Please design the hand grip for a stabiliser's levelling screw. The screw is M16 and upright, and the grip sits on its top end, flush with it, locked from below by a thin M16 nut.

In the stowed position the screw's axis is 40 mm from the flat side of the machine's body. A second screw with a grip of the same design stands 78 mm from it, further out. Nothing may touch in any position of either grip.

The operator, often in gloves, turns it to press the foot down with up to 2.2 kN, which takes about 7 N m. It lives outdoors and gets wet. Yearly need: 600.

Space decides the size. The body is 40 mm from the axis and the next screw 78 mm, so a grip 74 mm across clears the body by 3 mm and its neighbour by 4 mm, however the two are turned.

Within that circle I want the most hold for a gloved hand. Four round lobes of 7 mm radius, with deep hollows between them, let the fingers push instead of relying on friction. Two opposite fingers 60 mm apart need 7 / 0.06 = 117 N each, which a hand can give.

The grip is laser-cut from 10 mm S235. That thickness is comfortable at the rim and gives enough M16 thread for the nut to lock against. At least 7 mm of steel stays between the thread and the hollows. It is zinc plated against rain. Its edges are drawn sharp, but like every small cut plate it is tumbled before plating: that must round them to about 0.3 mm, or they would cut a bare hand that pushes with 117 N. A moulded knob would need a tool for only 600 pieces a year.

The model, in CadQuery:

```python
"""Foot handle."""

import math
import cadquery as cq


def sin(angle):
    return math.sin(math.radians(angle))


def cos(angle):
    return math.cos(math.radians(angle))


def tan(angle):
    return math.tan(math.radians(angle))


def polar(r, angle, centre=(0, 0)):
    return centre[0] + r * cos(angle), centre[1] + r * sin(angle)


FOOT_THREAD = 16
HANDLE_D, HANDLE_T = 74, 10
LOBE_R = 7
CORNER_AT, CORNER_R = 15, 10  # the hollows between the lobes

# Each flank runs from a sharp corner between the lobes, tangent to the lobe.
lobe_at = HANDLE_D / 2 - LOBE_R
corner = polar(CORNER_AT, 45)
dx, dy = corner[0] - lobe_at, corner[1]
flank = math.degrees(math.atan2(dy, dx) + math.asin(LOBE_R / math.hypot(dx, dy)))
normal = flank - 90  # where the flank touches the lobe, seen from its centre

# Rounding of the sharp corner
half_turn = normal - 45
back = CORNER_R * tan(half_turn)
hollow = CORNER_AT + CORNER_R / cos(half_turn) - CORNER_R

star = cq.Workplane("XY").moveTo(*polar(LOBE_R, -normal, (lobe_at, 0)))
for k in range(4):
    a = 90 * k
    lobe = polar(lobe_at, a)
    next_lobe = polar(lobe_at, a + 90)
    corner = polar(CORNER_AT, a + 45)
    star = (
        star.threePointArc(polar(HANDLE_D / 2, a), polar(LOBE_R, a + normal, lobe))
        .lineTo(*polar(back, a + normal - 90, corner))
        .threePointArc(polar(hollow, a + 45), polar(back, a + 180 - normal, corner))
        .lineTo(*polar(LOBE_R, a + 90 - normal, next_lobe))
    )

star = star.close().extrude(HANDLE_T).faces(">Z").workplane(origin=(0, 0, HANDLE_T)).hole(FOOT_THREAD)

result = star
```
